Background: the rear left leg of a 52 kg spraying drone hangs on the side of its battery basket. Origin: the upper rear screw, on the wall's outer face. X is outward, Y aft, Z down.

- Wall: 3 mm aluminium sheet with six sunk M4 x 10 screws coming from inside, at (Y, Z) = (0, 0), (-19, 0), (-39, 0), (-29, 32), (0, 22) and (0, 43).
- The basket's back lies at Y 30; the corner has a 22.5 mm radius.
- Below, a skid's top face lies at Z 281. Two M4 screws come up through it, 11 mm apart across, with their middle at X 98, Y 139.
- A rubber foot reaches 7 mm above the skid. The leg goes through its slot, 23 x 12 mm, and holds it on.
- 128 N upward at the foot's middle, Y 129, plus landing shocks.
- Wet and dirty.
- 1,000 needed a year.

Standing alone bends this leg by 128 N × 0.098 m = 12.5 N·m outward and 16.5 N·m fore and aft, and a thin sheet wall has to take it. I therefore use all six screws and a broad head, 15 mm thick, that spreads the load over the wall.

The leg is moulded in PA6-GF30 as a channel with 3 mm walls, open toward the basket, with a knee low down. Its rear flank passes behind the basket's rounded corner. Cross ribs at seven heights and lengthwise ribs between them stiffen it. The flanks have 1.5 degrees of draft, so the channel leaves the mould sideways without undercuts. The spigot at the foot and its two upright holes lie across that way, so the mould needs a slide there that draws downward.

The screws come from inside, so the threads must be in the leg. Each has a 12 mm boss with a cored hole for an M4 brass insert, 8 mm long. Two more inserts sit in the spigot at the foot. It reaches 7 mm through the rubber to the skid and keeps the foot captive.

The model, in build123d:

```python
"""Left rear leg, in the drone's own axes: x outward from its middle, y aft, z up from the ground.

The brief's origin lies at (135, 185, 294) here, and its Z runs the other way.
The front leg, whose flange is screwed under the drone's belly plate, shares these functions; only the rear leg is built.
"""

import functools
import math
from build123d import *

SIDES = (1, -1)
DRAFT = 0.6
SLOPE = math.tan(math.radians(DRAFT))
ARM_Z, GAP, PLATE_T = 285, 48, 3
FLOOR_Z = ARM_Z - GAP / 2
BELLY_Z = FLOOR_Z - PLATE_T
ARM_SWEEP = 34
FRONT_MOUTH = (142, -286)
SOCKET_X = -58
COLUMN_SCREWS, FOOT_SCREWS = [(x, -23) for x in (-24, 0, 24)], [(x, 26) for x in (-18, 18)]
BASKET_X = 135
FRONT_LEG = [[(219, -353, 20), (149, -403, 173), (86, -314, 260)],
             [(245, -353, 20), (191, -403, 173), (124, -312, 260)],
             [(249, -345, 20), (208, -381, 166), (151, -267, 260)],
             [(248, -331, 20), (207, -364, 148), (150, -250, 260)],
             [(238, -331, 20), (190, -364, 148), (106, -250, 260)],
             [(221, -337, 20), (168, -382, 160), (105, -282, 260)]]
REAR_LEG = [[(219, 336, 20), (191, 369, 72), (106, 222, 314)],
            [(245, 336, 20), (227, 369, 72), (138, 222, 314)],
            [(249, 326, 20), (234, 351, 72), (143, 202, 314)],
            [(248, 308, 20), (231, 331, 68), (158, 200, 236), (141, 180, 314)],
            [(237, 308, 20), (219, 331, 68), (BASKET_X, 200, 222), (BASKET_X, 180, 314)],
            [(222, 316, 20), (205, 349, 70), (BASKET_X, 250, 222), (BASKET_X, 216, 314)]]
FRONT_RIBS = [(48, 52), (76, 80), (104, 106), (134, 128), (173, 148), (202, 178), (226, 206), (245, 232), (256, 256)]  # heights at both flanks
REAR_RIBS = [(45, 47), (72, 68), (112, 98), (152, 130), (192, 162), (232, 196), (272, 232)]
LEG_WALL, LEG_RIB, LEG_DRAFT, KNEE, LEG_PAD, LEG_FLANGE_T = 3, 2.2, 1.5, 12, 3.6, 5
LEG_RIDGE = 112  # the rear flank's rim meets the flange here; the flange's draft falls both ways from it
LEG_FLANGE = [(93, -311, 0), (69, -270, 8), (102, -233, 8), (LEG_RIDGE, -231, 0), (131, -234, 8), (146, -255, 0), (144, -270, 0), (120, -308, 0)]
LEG_CORING = [(95.5, -311), (72.5, -270, 5), (103.5, -235.5), (129, -236.5), (148, -260), (149.5, -269.5), (123.5, -312.5)]
LEG_CORING_DEPTH = 2
REAR_LEG_TOP, LEG_HEAD_T = 313, 15
LEG_HEAD = [(139, 253, 5), (204, 233, 5), (206, 280, 5), (196, 301, 5), (139, 301, 5)]
LEG_BOLTS, LEG_BOSS_D, INSERT_DEPTH = [(156, 262), (146, 294), (166, 294), (185, 294), (185, 272), (185, 251)], 12, 11
SKID_X = 233
SKID_T = 2
SKID_Z = 11
FOOT = (36, 54, 20)
FOOT_Y = (-333, 314)
FOOT_BOLT = 10
FOOT_BOLT_PITCH = 11
SPIGOT, LEG_INSERT = (23, 12), (5.6, 8)  # hole and length of an M4 heat-set insert with a 6.3 knurl
LIMITER_D, LIMITER_FLANGE = 7, (11, 1)
UP = (0, 0, 1)
ON_BASE = (Align.CENTER, Align.CENTER, Align.MIN)
UNDER_TOP = (Align.CENTER, Align.CENTER, Align.MAX)
FRONT_ARMS = [Location((s * FRONT_MOUTH[0], FRONT_MOUTH[1], ARM_Z), (0, 0, s * (90 - ARM_SWEEP) - 90)) for s in SIDES]
SOCKETS = [FRONT_ARMS[0] * Pos(SOCKET_X, 0), FRONT_ARMS[1] * Pos(SOCKET_X, 0) * Rot(0, 0, 180)]


def both_sides(half):
    """The points of the left half, then those of the right in the same sense."""
    return [*half, *[(-p[0], *p[1:]) for p in reversed(half) if p[0]]]


def outline(points, radius=0):
    """A face through corners (x, y) or (x, y, radius)."""
    turn = sum(a[0] * b[1] - a[1] * b[0] for a, b in zip(points, [*points[1:], points[0]]))
    face = Face(Wire.make_polygon([tuple(p[:2]) for p in points[::1 if turn > 0 else -1]]))
    for p in points:
        if r := p[2] if len(p) > 2 else radius:
            face = face.fillet_2d(r, [face.vertices().sort_by_distance((*p[:2], 0))[0]])
    return face


def inset(face, by):
    return Face(face.outer_wire().offset_2d(-by))


def between(a, b, share):
    return tuple(u + (v - u) * share for u, v in zip(a, b))


def at(point, out=UP):
    """A place on a face, with z along the way out of it."""
    return Plane(point, z_dir=out).location


def spot(frame, x, y=0, z=0):
    return tuple((frame * Pos(x, y, z)).position)


def in_plan(frame, points):
    return both_sides([spot(frame, *p)[:2] for p in points])


LEG_HOLES = in_plan(SOCKETS[0], COLUMN_SCREWS[1:] + FOOT_SCREWS[1:])
ANKLE_Y = (FOOT_Y[0] - FOOT_BOLT, FOOT_Y[1] + FOOT_BOLT)
ANKLE_X = [SKID_X + s * FOOT_BOLT_PITCH / 2 for s in SIDES]


def on_edge(edge, z):
    """Where an edge of a leg passes the height z; its knees are rounded."""
    def straight(h):
        a, b = next(((a, b) for a, b in zip(edge, edge[1:]) if h <= b[2]), edge[-2:])
        return Vector(between(a, b, (h - a[2]) / (b[2] - a[2]))[:2])
    return sum((straight(z + KNEE * k / 10) for k in range(-10, 11)), Vector()) / 21


def leg_corners(edges, z):
    """The section's corners; both flanks open toward the rims."""
    a, b, c, d, e, tips = (on_edge(edge, z) for edge in edges)
    flare = math.copysign(math.tan(math.radians(LEG_DRAFT)), b.Y - d.Y)
    return Vector(a.X, b.Y + flare * (b.X - a.X)), b, c, d, Vector(e.X, d.Y - flare * (d.X - e.X)), tips


def leg_section(edges, z, wall):
    """The outside, or the room within the wall, run on past the rims."""
    here, below, above = (leg_corners(edges, h)[:5] for h in (z, z - 1, z + 1))
    sense, lines = math.copysign(90, here[3].Y - here[1].Y), []
    for k in range(4):
        inward = (here[k + 1] - here[k]).normalized().rotate(Axis.Z, sense)
        lean = (above[k] + above[k + 1] - below[k] - below[k + 1]).dot(inward) / 4
        lines.append((inward, here[k].dot(inward) + wall * math.hypot(1, lean)))
    back = (Vector(1, 0), min(here[0].X, here[4].X) - 20 - wall)
    corners = []
    for (m, p), (n, q), radius in zip([back, *lines], [*lines, back], (0, 1.5, 3, 1, 0) if wall else (0, 4, 6, 3, 0)):
        cross = m.cross(n).Z
        corners.append(((p * n.Y - q * m.Y) / cross, (q * m.X - p * n.X) / cross, radius))
    return Pos(0, 0, z) * outline(corners).outer_wire()


def leg_heights(edges, past):
    low, high = edges[0][0][2] - past, edges[0][-1][2] + past
    return [low + (high - low) * k / 30 for k in range(31)]


def leg_parting(edges):
    """All that lies inboard of the rims."""
    wires = []
    for z in leg_heights(edges, 8):
        a, *_, e, tips = leg_corners(edges, z)
        far = math.copysign(1, a.Y - e.Y)
        points = [(a.X, 460 * far), (a.X, a.Y - far * LEG_WALL / 2), (tips.X, tips.Y), (e.X, e.Y - far), (e.X, 90 * far), (20, 90 * far), (20, 460 * far)]
        wires.append(Wire.make_polygon([(*p, z) for p in points]))
    return Solid.make_loft(wires)


def leg_rib(p, q, past):
    """A tapered rib under the line from p to q on the leg's back."""
    way = Vector(0, q.Y - p.Y, q.Z - p.Z).normalized()
    across, deep = way.cross(Vector(1, 0, 0)), [(-75, -1), (15, -1), (15, 1), (-75, 1)]
    return Solid.make_loft([Wire.make_polygon([end + Vector(x, 0, 0) + across * s * (LEG_RIB / 2 + SLOPE * x) for x, s in deep])
                            for end in (Vector(max(p.X, q.X), p.Y, p.Z) - way * past if past else p, Vector(max(p.X, q.X), q.Y, q.Z) + way * past if past else q)], True)


def belly_plane(down, sense=1):
    return Plane((LEG_RIDGE, 0, BELLY_Z - down), z_dir=(sense * SLOPE, 0, 1))


def limiter_seats():
    """Level lands under the drafted flange; they run out the way that the mould opens."""
    with BuildPart() as seats:
        with BuildSketch(Plane.XY.offset(BELLY_Z - LEG_FLANGE_T)), Locations(*[(x + math.copysign(20, x - LEG_RIDGE), y) for x, y in LEG_HOLES if x > 0]):
            SlotCenterToCenter(40, LIMITER_FLANGE[0] + 0.6)
        extrude(amount=-2)
    return seats.solids()


def leg_flange():
    with BuildPart() as flange:
        extrude(Pos(0, 0, BELLY_Z) * outline(LEG_FLANGE), -2 * LEG_FLANGE_T)
        for s in SIDES:
            split(bisect_by=belly_plane(LEG_FLANGE_T + 0.6, s))
        add(limiter_seats(), mode=Mode.SUBTRACT)
    return flange.part


def flange_pockets():
    """Core the flange from the side of the plate; ribs cross at each screw's boss."""
    with BuildSketch(Plane.XY.offset(BELLY_Z)) as pockets:
        add(outline(LEG_CORING))
        with Locations(*[p for p in LEG_HOLES if p[0] > 0]):
            Circle(LEG_BOSS_D / 2, mode=Mode.SUBTRACT)
            Rectangle(200, LEG_RIB, mode=Mode.SUBTRACT)
            Rectangle(LEG_RIB, 200, mode=Mode.SUBTRACT)
    return [extrude(face, -LEG_CORING_DEPTH, taper=DRAFT).solid() for face in pockets.sketch.faces() if face.area > 2 * face.outer_wire().length]


@functools.cache
def leg_bodies(front):
    """A left leg's outer body, its ribbed room, and what lies inboard of its rims."""
    edges, ribs = (FRONT_LEG, FRONT_RIBS) if front else (REAR_LEG, REAR_RIBS)
    head, seat = outline(LEG_HEAD), Plane.YZ.offset(BASKET_X - 2)
    top = Plane.XY.offset(BELLY_Z) if front else Plane((BASKET_X, 0, REAR_LEG_TOP), z_dir=(3 * SLOPE, 0, 1))
    with BuildPart() as hull:
        add(Solid.make_loft([leg_section(edges, z, 0) for z in leg_heights(edges, 3)]))
        if not front:
            extrude(seat * head, LEG_HEAD_T + 2, taper=LEG_DRAFT)
        split(bisect_by=top, keep=Keep.BOTTOM)
        split(bisect_by=Plane.XY.offset(FOOT[2]))
    ends = [[on_edge(edges[k], z) + Vector(0, 0, z) for k, z in zip((1, 3), pair)] for pair in ribs]
    knee = ribs.index((edges[1][1][2], edges[3][1][2]))
    with BuildPart() as grid:
        add([leg_rib(p, q, 6) for p, q in ends])
        for low, high, share in ((0, knee, 0.5), (knee, -1, 0.35), (knee, -1, 0.65)):
            add(leg_rib(*[Vector(between(*ends[k], share)) for k in (low, high)], 0))
    with BuildPart() as room:
        add(Solid.make_loft([leg_section(edges, z, LEG_WALL) for z in leg_heights(edges, 3)]))
        if not front:
            extrude(seat.offset(-1) * inset(head, LEG_WALL), LEG_HEAD_T, dir=(1, 0, 0), taper=LEG_DRAFT)
            with Locations(*[at((BASKET_X - 4, y, z), (1, 0, 0)) for y, z in LEG_BOLTS]):
                Cone(LEG_BOSS_D / 2, LEG_BOSS_D / 2 + 0.5, 30, align=ON_BASE, mode=Mode.SUBTRACT)
        split(bisect_by=belly_plane(LEG_FLANGE_T + 0.7) if front else top.offset(-LEG_WALL), keep=Keep.BOTTOM)
        split(bisect_by=Plane((SKID_X, 0, FOOT[2] + LEG_PAD), z_dir=(-SLOPE, 0, 1)))
        add(grid.part, mode=Mode.SUBTRACT)
    return hull.part, room.part, leg_parting(edges)


def leg_spigot(front):
    with BuildPart() as spigot:
        with Locations(*[(x, ANKLE_Y[not front], FOOT[2]) for x in ANKLE_X]):  # two bosses, run together
            Cone(SPIGOT[1] / 2 - 0.12, SPIGOT[1] / 2, FOOT[2] - SKID_Z - SKID_T, align=UNDER_TOP)
    return spigot.part


def ankle_pins(front):
    return [Solid.make_cone(LEG_INSERT[0] / 2 + 0.03, LEG_INSERT[0] / 2 - 0.09, 12, Plane((x, ANKLE_Y[not front], SKID_Z + SKID_T - 1))) for x in ANKLE_X]


def root_pins(front):
    """Holes for a front leg's limiters or a rear leg's inserts; the first of these is cored right through."""
    if front:
        return [Solid.make_cone(LIMITER_D / 2 - 0.04, LIMITER_D / 2 + 0.04, LEG_FLANGE_T + 1, Plane((x, y, BELLY_Z - LEG_FLANGE_T))) for x, y in LEG_HOLES if x > 0]
    r, depths = LEG_INSERT[0] / 2 + 0.05, [LEG_HEAD_T, *[INSERT_DEPTH] * (len(LEG_BOLTS) - 1)]
    return [Solid.make_cone(r, r - SLOPE * (depth + 1), depth + 1, Plane.YZ.offset(BASKET_X - 1).shift_origin((BASKET_X - 1, *p))) for p, depth in zip(LEG_BOLTS, depths)]


@functools.cache
def make_leg(front):
    hull, room, inboard = leg_bodies(front)
    with BuildPart() as leg:
        add(hull)
        add(inboard, mode=Mode.SUBTRACT)
        add(room, mode=Mode.SUBTRACT)
        add(leg_spigot(front))
        if front:
            add(leg_flange())
            add(flange_pockets(), mode=Mode.SUBTRACT)
        add(ankle_pins(front) + root_pins(front), mode=Mode.SUBTRACT)
    return leg.part


result = make_leg(False)
```
